- Top of an outrunner motor's rotating bell: joins the magnet ring to the shaft and carries the propeller.
- Datum: motor's mounting face on its axis, z up, mm.
- Steel ring: outside 50, bore 45.6, top at z = 26.5. Inside it 14 magnets, each 21° of arc, end at z = 24; they need even spacing.
- The fixed stator is 42 across up to z = 24, with 0.3 of air to the magnets. Its coils reach z = 26 out to radius 19.2.
- Shaft: 6.03 press seat above an 8.5 collar whose top is at z = 31.5.
- Propeller: flat nylon hub, 20 across, sits at z = 37.5 and is clamped by a nut. It must not slip.
- 1.6 N m at 8,700 rpm; without load 14,200 rpm at the battery's nominal 29.6 V and 16,100 rpm at 33.6 V, fully charged.
- The coils are cooled only by air through the bell.
- 4,000 a year.

With 0.3 mm of air round the stator, everything depends on the ring running true to the shaft. The cap is therefore turned from 7075 bar, with bore, spigot, hollow and cone in one chucking. Windows, pockets and seat are milled afterwards.

The spigot is 45.66 mm, a 0.06 press in the ring. Its 43 mm bore clears the stator by 0.5 mm, more than the magnets do, and leaves a 1.3 mm wall. Below it, 14 teeth reach 2.5 mm down between the magnets' upper ends and space them with about 0.06 mm of play a side.

The 6 mm bore presses on the shaft's seat, and the hub stands on the collar, which takes the nut's clamping force. The cone's underside stays about 1.5 mm above the coils.

Five windows between 7 mm spokes let air through to the windings. Twenty V grooves, 0.4 mm deep, cross the 17 mm seat, and the ridges between them bite into the nylon hub. The part is anodised black.

The model, in build123d:

```python
"""Bell cap."""

import math
from build123d import *

SHAFT_D = 6
STATOR_D = 42
STATOR_H = 15
STATOR_Z = 9
POLES = 14
MAGNET_ARC = 21
MAGNET_PLAY = 0.15
BELL_D, RING_BORE, RING_Z, RING_H = 50, 45.6, 5, 21.5  # the ring's wall carries the flux from magnet to magnet
RIM_Z = RING_Z + RING_H
SPIGOT_Z = STATOR_Z + STATOR_H
COMB_Z, COMB_D = SPIGOT_Z - 2.5, RING_BORE - 0.1  # teeth under the spigot lead the flux ring on and space the magnets
SPIGOT_BORE, RIM_H, RIM_BEVEL = 43, 1.3, 1.3
HUB_Z, HUB_FLAT_D, SEAT_Z, SEAT_D, SEAT_H = 31.5, 12, 37.5, 17, 1
SERRATIONS, SERRATION_DEPTH = 20, 0.4  # V grooves in the seat key the propeller's hub
SPOKES, SPOKE_W, WINDOW_R, WINDOW_CORNER = 5, 7, (11.5, 21), 2.2
SPIGOT_D = RING_BORE + 0.06
LEAD_IN = 0.3


def turned(x, y, angle):
    """The point x, y turned about the origin."""
    return tuple(Vector(x, y).rotate(Axis.Z, angle))[:2]


def revolved(points):
    """A solid of revolution about z through (diameter, z)."""
    with BuildPart() as solid:
        with BuildSketch(Plane.XZ):
            Polygon(*[(d / 2, z) for d, z in points], align=None)
        revolve(axis=Axis.Z)
    return solid.part


CAP_OUTSIDE = [(BELL_D, RIM_Z), (BELL_D, RIM_Z + RIM_H), (BELL_D - 2 * RIM_BEVEL, RIM_Z + RIM_H + RIM_BEVEL), (SEAT_D + 2 * SEAT_H, SEAT_Z - SEAT_H), (SEAT_D, SEAT_Z)]


def cap_windows():
    with BuildSketch() as windows:
        Circle(WINDOW_R[1])
        Circle(WINDOW_R[0], mode=Mode.SUBTRACT)
        with PolarLocations(0, SPOKES):
            Rectangle(BELL_D, SPOKE_W, align=(Align.MIN, Align.CENTER), mode=Mode.SUBTRACT)
        fillet(windows.vertices(), WINDOW_CORNER)
    return windows.sketch


CAP_SPIGOT = [(COMB_D, COMB_Z + LEAD_IN), (COMB_D, SPIGOT_Z), (SPIGOT_D, SPIGOT_Z + LEAD_IN), (SPIGOT_D, RIM_Z)]
POCKET_EDGES = (-MAGNET_PLAY, MAGNET_ARC + MAGNET_PLAY)

c = LEAD_IN
with BuildPart() as cap:
    add(revolved([(SHAFT_D, HUB_Z), (HUB_FLAT_D, HUB_Z), (SPIGOT_BORE, RIM_Z + c), (SPIGOT_BORE, COMB_Z), (COMB_D - 2 * c, COMB_Z), *CAP_SPIGOT, *CAP_OUTSIDE, (SHAFT_D, SEAT_Z)]))
    with BuildSketch(Plane.XY.offset(SPIGOT_Z)), PolarLocations(0, POLES):  # a pocket for each magnet's upper end
        Polygon(*[turned(STATOR_D / 2, 0, angle) for angle in reversed(POCKET_EDGES)], *[turned(BELL_D / 2, 0, angle) for angle in POCKET_EDGES], align=None)
    extrude(amount=COMB_Z - SPIGOT_Z, mode=Mode.SUBTRACT)
    extrude(cap_windows(), amount=SEAT_Z, mode=Mode.SUBTRACT)
    with PolarLocations(0, SERRATIONS // 2, angular_range=180), Locations((0, 0, SEAT_Z + SERRATION_DEPTH)):
        Box(SEAT_D + 4 * SEAT_H, *[2 * math.sqrt(2) * SERRATION_DEPTH] * 2, rotation=(45, 0, 0), mode=Mode.SUBTRACT)

result = cap.part
```
